In a robot joint geared 101:1 this part lets a sprung pin lock the motor's rotor when the current fails; a joint at rest may then sink by 1° at most. It sits on a 22 mm shaft between two slip washers of 35 mm, clamped with 590 N, and slips between them at 1.7 to 2.7 N m. The pin stands parallel to the shaft, 24.5 mm from its axis, with a 4 mm stem and a 9 mm collar. Measured from the washer under this part, the lifted collar's lower face is at 2.0 mm; dropped, the collar spans -0.2 to 1.8 mm. The pin weighs 4.5 g, its spring pushes with at least 1.5 N, and the rotor may be turning at 3030 rpm. The space is dry and free of grease. Yearly need: 90.

The collar has to fall between teeth that pass at 7 m/s. With four teeth, 6 mm wide, the free gap lasts 3.1 ms, in which 1.5 N moves the pin about 1.6 mm from rest. With eight the gap lasts 0.6 ms and the pin drops 0.06 mm, so it would ride over them. Four teeth catch a joint at rest within 90° / 101 = 0.9°.

The teeth end at a radius of 22 mm. There they overlap the collar by 2 mm and miss the stem by 0.5. Between them the body is 19.5 mm in radius, 0.5 clear of the collar.

The pin strikes hard, so the star is spring steel, laser cut from 1.52 mm sheet. The lifted collar clears it by 0.5 mm. At 2.7 N m a tooth takes about 130 N, and 130 x 2.5 / (1.52 x 6² / 6) = 36 MPa leaves room for the blow. Tumbling removes burrs that would score the washers. The 22.2 mm bore turns freely on the shaft.

The part in CadQuery (millimetres):

```python
"""Large brake star."""

import cadquery as cq

STAR_T = 1.52
BRAKE_ANGLE = 120
BRAKE_TEETH = 4
BRAKE_STEM = 4
BRAKE_COLLAR = 9

tail = 22
brake_r = 24.5

teeth = (
    cq.Workplane("XY")
    .polarArray(brake_r - BRAKE_STEM / 2 - 0.5 - 6 / 2, BRAKE_ANGLE + 180 / BRAKE_TEETH, 360, BRAKE_TEETH)
    .rect(6, 6)
    .extrude(STAR_T)
    .edges("|Z")
    .fillet(0.4)
)

star = (
    cq.Workplane("XY")
    .circle(brake_r - BRAKE_COLLAR / 2 - 0.5)
    .circle(tail / 2 + 0.1)
    .extrude(STAR_T)
    .union(teeth)
)

result = star
```
